On the inspection trolley a camcorder tilts at the head of a short mast. We need the diagonal strut that steadies that head from the top rail; it also locks the tilt and carries the sunshade.

Measure from the top bolt's axis, along the strut. The rail's M6 bolt is 285.4 mm down, at 42 degrees to level. At the top, a sleeve with an 8 mm spigot is pressed in; the camera plate turns on it against the strut's flat face. The plate carries a 4 mm pin 16 mm beyond the axis and an M5 clamping stud 20 mm before it. Tilt ends at 15 degrees each way, on the pin. The sunshade's block, 12 mm thick, takes M5 bolts square to the strut at 152 and 198 mm, 9 mm behind the flat face.

Camcorder: 1.5 kg, centred 105 mm ahead and 119 mm up at mid-tilt. Outdoors, 10 yearly.

Two faces are wanted, one flat against the camera plate and one square to it for the shade's block, so this is a stock angle of 30 x 20 x 3 in 6063, sawn to 318 mm.

The 30 mm leg carries the tilt, with everything on its centre line: a 6.6 mm hole for the rail, a reamed 8 mm seat for the sleeve, and two milled arcs. The pin's arc is 4.5 mm wide and spans 14.1 degrees each way; with the pin's play the tilt ends at 15. The stud's arc is 5.5 mm wide and a degree longer than the tilt at each end, so the clamping stud never acts as the stop.

At full tilt the camcorder's centre moves out to 132 mm: 15 N x 132 mm = 2.0 N m, so the clamp must hold 99 N at the stud. The strut runs 24 mm past the top bolt, which leaves almost 6 mm outside the pin's arc. The 20 mm leg has two 5.5 mm holes for the block.

The part in FreeCAD (millimetres):

```python
"""Brace.

The origin is at the heel of the lower end, with X up along the strut and the flat face at y = 0.
The top bolt's axis, from which the brief measures, is at x = 294.4, z = 15.
"""

import math

import FreeCAD as App
import Part
from FreeCAD import Vector

CLEAR = {3: 3.4, 4: 4.5, 5: 5.5, 6: 6.6, 10: 11}
DECK_Z = 135
ARM_H = 374
TOP_Z = DECK_Z + ARM_H
WALL = 3
MAST_ANGLE = (30, 20)
TILT_Z = 717
RAIL_BOLT_Z = TOP_Z + 17
BRACE_ANGLE = 42
BRACE_OVER = 24
BRACE_UNDER = 9
BRACE_SPAN = (TILT_Z - RAIL_BOLT_Z) / math.sin(math.radians(BRACE_ANGLE))
BLOCK_T = 12
BLOCK_BOLTS = (-198, -152)
TILT_RANGE = 15
TILT_SPIGOT = 8
STOP_R = 16
STOP_D = 4
STOP_SLOT = 4.5
KNOB_R = 20
KNOB_SLOT = 5.5
X, Y, Z = Vector(1, 0, 0), Vector(0, 1, 0), Vector(0, 0, 1)


def angle_bar(legs, length):
    """Stock angle along X with its heel on the axis."""
    wide, high = legs
    corners = [(0, 0), (wide, 0), (wide, WALL), (WALL, WALL), (WALL, high), (0, high), (0, 0)]
    profile = Part.makePolygon([Vector(0, y, z) for y, z in corners])
    return Part.Face(profile).extrude(X * length)


def in_sole(x, y, d):
    return Part.makeCylinder(d / 2, WALL, Vector(x, y, 0), Z)


def in_upright(x, z, d):
    return Part.makeCylinder(d / 2, WALL, Vector(x, 0, z), Y)


def arc_slot(x, z, r, middle, half, wide):
    """A round-ended slot through the upright, curved about (x, z); angles run from X toward Z."""

    def at(radius, angle):
        a = math.radians(angle)
        return Vector(x + radius * math.cos(a), 0, z + radius * math.sin(a))

    def along(angle):
        a = math.radians(angle)
        return Vector(-math.sin(a), 0, math.cos(a))

    start, end = middle - half, middle + half
    inner, outer = r - wide / 2, r + wide / 2
    edges = [
        Part.Arc(at(outer, start), at(outer, middle), at(outer, end)).toShape(),
        Part.Arc(at(outer, end), at(r, end) + along(end) * (wide / 2), at(inner, end)).toShape(),
        Part.Arc(at(inner, end), at(inner, middle), at(inner, start)).toShape(),
        Part.Arc(at(inner, start), at(r, start) - along(start) * (wide / 2), at(outer, start)).toShape(),
    ]
    return Part.Face(Part.Wire(edges)).extrude(Y * WALL)


BRACE_L, BRACE_START, BRACE_HALF = BRACE_UNDER + BRACE_SPAN + BRACE_OVER, -BRACE_SPAN - BRACE_UNDER, MAST_ANGLE[0] / 2
BRACE_HOLES = [in_upright(BRACE_UNDER, BRACE_HALF, CLEAR[6]), in_upright(-BRACE_START, BRACE_HALF, TILT_SPIGOT)]
BRACE_HOLES += [in_sole(s - BRACE_START, WALL + BLOCK_T / 2, CLEAR[5]) for s in BLOCK_BOLTS]
BRACE_SLOTS = [(STOP_R, 0, TILT_RANGE - math.degrees((STOP_SLOT - STOP_D) / 2 / STOP_R), STOP_SLOT), (KNOB_R, 180, TILT_RANGE + 1, KNOB_SLOT)]

brace = angle_bar(MAST_ANGLE[::-1], BRACE_L)
for hole in BRACE_HOLES:
    brace = brace.cut(hole)
for r, middle, half, wide in BRACE_SLOTS:
    brace = brace.cut(arc_slot(-BRACE_START, BRACE_HALF, r, middle, half, wide))

result = brace
Part.show(result)
```
